This piece carries four wheels and two gear shafts under a small tracked robot, and is its lowest ballast: at least 30 g is wanted. From the robot's middle at floor level, 2.5 mm axles stand 14 mm ahead and behind on both sides, 13 mm up, with wheel hubs from 15.3 mm out, or from 16.3 mm on the driven wheels, left front and right rear. Shafts with 2.46 mm journals lie 5.5 mm above the left front and right rear axles; each turns a 16.7 mm gear 7.5 to 9.9 mm out, at 1,550 rpm. A fork 4.72 mm wide, 13.2 to 14.4 mm out, locates on the piece round each shaft. Behind each driven wheel lies a gear guard, its 1 mm floor from 15.1 mm out; the piece enters its 4.65 mm hole round the shaft and keeps it from turning. Two 5.8 mm chassis pegs, 22.5 mm ahead and behind, reach down to 13.6 mm from the chassis floor, which is 15.2 mm up and open round both gear shafts. A 14.5 × 18.5 mm contact post passes through, 3.7 mm behind the middle. The tray below is 27.4 mm wide, its floor 9.2 mm up within 14 mm of the middle and rising beyond on a 36.5 mm radius. Its sides are notched 5.3 mm wide for the axles' supports. Under the chassis pegs its 7.1 mm bosses stand up to 12.6 mm, and M2 screws run up through them and this piece into the pegs. A 3.8 mm boss, 11 mm ahead, stands up to 14 mm and takes a 1.7 mm screw from above, for whose head the chassis floor has a 4 mm hole. A reset pin comes up through a 2 mm hole in the tray, 11 mm to the right of the middle. Each axle takes 25 N, 6.4 mm outside the piece. 150,000 a year.

Weight, pressed axles and running shafts in one piece point to zinc. It fills the tray with about 36 g, where aluminium would give 15 g. Die casting suits the volume and forms the pockets for gears and post with draft.

The block is 27.1 × 55 mm, from 9.3 to 15.2 mm up, and its underside follows the tray. Short lugs carry the axles out to 15.1 mm. Over each driven axle a 4.7 mm round-topped tower holds the gear shaft and fits the fork.

The six holes set the gear and belt centres, so they are drilled and reamed in one jig rather than cast. Axle holes are 2.48 mm for a press fit, shaft holes 2.5 mm to run. Between the two, 3 mm of metal remains.

One chassis peg sits in a round seat and the other in a slot, so their spacing can vary without jamming.

The model, in CadQuery:

```python
"""Wheel carrier. A solid zinc casting, the lowest ballast. Axles and gear shafts stand in holes that are reamed in one jig. Ahead is -Y, and +X is the robot's left."""

import math
import cadquery as cq

def sin(a): return math.sin(math.radians(a))


def cos(a): return math.cos(math.radians(a))


def tan(a): return math.tan(math.radians(a))


def polar(r, a): return cq.Vector(r * cos(a), r * sin(a))


def diagonal(points): return [(s * x, s * y) for s in (1, -1) for x, y in points]


THIN = 1.5
RIB = 1.2
BELLY_Z, BELLY_FLAT, BELLY_ARCS = 7.7, 14, [(38, 33.5), (26, 40)]
SIDES = (cq.Plane((0, 0, 0), (0, 1, 0), (1, 0, 0)), cq.Plane((0, 0, 0), (0, -1, 0), (-1, 0, 0)))
TREAD_R = 13
AXLE_Y = 14
AXLE_D = 2.5
AXLE_GRIP = 0.02
RUNNING = 0.2
HUB_IN = 15.3
RING_PLANE = (16.3, 20.1)
GUARD_FACE = RING_PLANE[0] - RUNNING
SERVICE = [(0, -22.5), (0, 22.5)]
SERVICE_BOSS, SERVICE_PILOT, PILOT_SLOT, PLATE_TOP, INSERT_Z = 7.1, 5.8, 0.6, 12.6, 13.6
WINDOW_Y, WINDOW_W, WINDOW_L, WINDOW_STRAIGHT = 3.7, 15, 19, 7.6
RESET, RESET_D = (-11, 0), 2
CARRIER_X, CARRIER_Y, CARRIER_FACE, CAST_DRAFT = 13.55, 27.5, HUB_IN - RUNNING, (1.5, 2.5)  # draft outside and inside
AXLE_LUG = 5
BEARING_BOSS = 4.7
POCKET_X = (6.9, 10)
PLATE_SCREW, PLATE_SCREW_BOSS = (0, -11), 14
MODULE = 0.5
PINION_Z = 10
WHEEL_Z = 32
TO_OUTPUT = 90
WHEEL_AT, IDLER_AT = cq.Vector(-AXLE_Y, TREAD_R), cq.Vector(AXLE_Y, TREAD_R)
OUTPUT_AT = WHEEL_AT + polar(MODULE * (WHEEL_Z - PINION_Z) / 2, TO_OUTPUT)
HOOD_R = 10
BEARING_D = 2.5
FLOOR_Z = 15.2
SMALL = 1.7


def rod(d, z0, z1, at, on):
    """A straight rod along the normal of a plane."""
    return cq.Workplane(on).workplane(offset=z0).center(at.x, at.y).circle(d / 2).extrude(z1 - z0)


def down(z):
    return cq.Plane((0, 0, z), (1, 0, 0), (0, 0, -1))


def u_lug(d, long, up, z0, z1, at, on, lean=2):
    """A half round of diameter d whose flanks run on, leaning outward, for the length, upward (up = 1) or downward (up = -1)."""
    x, y = d / 2 * cos(lean), -d / 2 * sin(lean)
    end = x + (long - y) * tan(lean)
    return (
        cq.Workplane(on).workplane(offset=z0).center(at.x, at.y)
        .moveTo(x, up * y)
        .threePointArc((0, -up * d / 2), (-x, up * y))
        .lineTo(-end, up * long)
        .lineTo(end, up * long)
        .close()
        .extrude(z1 - z0)
    )


def holes(points, d, z0, z1, draft):
    """d across at z1, and wider toward z0 by the draft."""
    high = z1 - z0
    return (
        cq.Workplane("XY", origin=(0, 0, z0))
        .pushPoints(points)
        .circle(d / 2 + high * tan(draft))
        .extrude(high, taper=draft)
    )


def belly(inset=0):
    y, z, heading = BELLY_FLAT, BELLY_Z + inset, 0
    form = cq.Workplane("YZ").moveTo(0, z).lineTo(y, z)
    for radius, angle in BELLY_ARCS:
        r = radius - inset
        cy, cz = y - r * sin(heading), z + r * cos(heading)
        middle = heading + angle / 2
        heading += angle
        y, z = cy + r * sin(heading), cz - r * cos(heading)
        form = form.threePointArc((cy + r * sin(middle), cz - r * cos(middle)), (y, z))
    return (
        form.lineTo(60, 70).lineTo(60, 100).lineTo(0, 100).close()
        .revolve(360, (0, 0, 0), (0, 1, 0))
    )


def contact_window(z, inset=0):
    """A slot along Y with its ends cut off straight."""
    r, end, s = WINDOW_W / 2 - inset, WINDOW_L / 2 - inset, WINDOW_STRAIGHT / 2
    angle = math.degrees(math.asin((end - s) / r))
    x = r * cos(angle)
    mx, my = r * cos(angle / 2), s + r * sin(angle / 2)
    return (
        cq.Workplane("XY", origin=(0, WINDOW_Y, z))
        .moveTo(r, -s)
        .lineTo(r, s)
        .threePointArc((mx, my), (x, end))
        .lineTo(-x, end)
        .threePointArc((-mx, my), (-r, s))
        .lineTo(-r, -s)
        .threePointArc((-mx, -my), (-x, -end))
        .lineTo(x, -end)
        .threePointArc((mx, -my), (r, -s))
        .close()
        .val()
    )


def carrier_holes():
    """Each hole as its side, place and size."""
    return [(side, at, d) for side in SIDES for at, d in ((WHEEL_AT, AXLE_D - AXLE_GRIP), (IDLER_AT, AXLE_D - AXLE_GRIP), (OUTPUT_AT, BEARING_D))]


def carrier_casting():
    outside, inside = CAST_DRAFT
    deep = FLOOR_Z - BELLY_Z
    block = cq.Sketch().rect(2 * CARRIER_X, 2 * CARRIER_Y).vertices().fillet(1.5)
    carrier = (
        cq.Workplane(down(FLOOR_Z))
        .placeSketch(block)
        .extrude(deep, taper=outside)
        .intersect(belly(THIN + 0.1))
    )
    # Lugs for the axles, and over each drive axle a tower for the gear shaft, whose round top seats in the fork and whose end boss holds the gear guard
    for side in SIDES:
        for at in (WHEEL_AT, IDLER_AT):
            carrier = carrier.union(u_lug(AXLE_LUG, FLOOR_Z - TREAD_R, 1, CARRIER_X - 1, CARRIER_FACE, at, side))
        carrier = carrier.union(u_lug(BEARING_BOSS, OUTPUT_AT.y - FLOOR_Z, -1, POCKET_X[1], CARRIER_FACE, OUTPUT_AT, side))
        carrier = carrier.union(rod(BEARING_BOSS - 0.2, CARRIER_FACE, GUARD_FACE, OUTPUT_AT, side))
    # Openings for the output gears and the contact post
    opening = cq.Sketch().rect(POCKET_X[1] - POCKET_X[0], 2 * (HOOD_R - RIB)).vertices().fillet(0.6)
    for plane, s, draft in ((down(FLOOR_Z), 1, inside), (cq.Plane((0, 0, FLOOR_Z), (1, 0, 0), (0, 0, 1)), -1, 1)):
        for x, y in diagonal([(sum(POCKET_X) / 2, s * AXLE_Y)]):
            carrier = carrier.cut(cq.Workplane(plane).center(x, y).placeSketch(opening).extrude(deep, taper=-draft))
    window = cq.Solid.makeLoft([contact_window(FLOOR_Z), contact_window(BELLY_Z, -deep * tan(inside))], True)
    carrier = carrier.cut(cq.Workplane(obj=window))
    # Seats of the tray's bosses from below and of the chassis's pegs from above, one round and one a slot, with their screw holes, and the reset pin's guide
    carrier = carrier.cut(holes(SERVICE, SERVICE_BOSS + 0.2, BELLY_Z, PLATE_TOP, inside))
    pegs = (
        cq.Workplane("XY", origin=(0, 0, INSERT_Z))
        .pushPoints([SERVICE[0]])
        .circle((SERVICE_PILOT + 0.1) / 2)
        .pushPoints([SERVICE[1]])
        .slot2D(PILOT_SLOT + SERVICE_PILOT + 0.1, SERVICE_PILOT + 0.1, 90)
        .extrude(FLOOR_Z + 0.1 - INSERT_Z, taper=-inside)
    )
    return (
        carrier.cut(pegs)
        .cut(holes(SERVICE, 2.4, BELLY_Z, INSERT_Z, inside))
        .cut(holes([PLATE_SCREW], 4, BELLY_Z, PLATE_SCREW_BOSS, inside))
        .cut(holes([PLATE_SCREW], SMALL + 0.2, BELLY_Z, FLOOR_Z, inside))
        .cut(holes([RESET], RESET_D + 0.2, BELLY_Z, FLOOR_Z, inside))
    )


carrier = carrier_casting()
for side, at, d in carrier_holes():
    carrier = carrier.cut(rod(d, POCKET_X[0] + 1.5, 20, at, side))

result = carrier
```
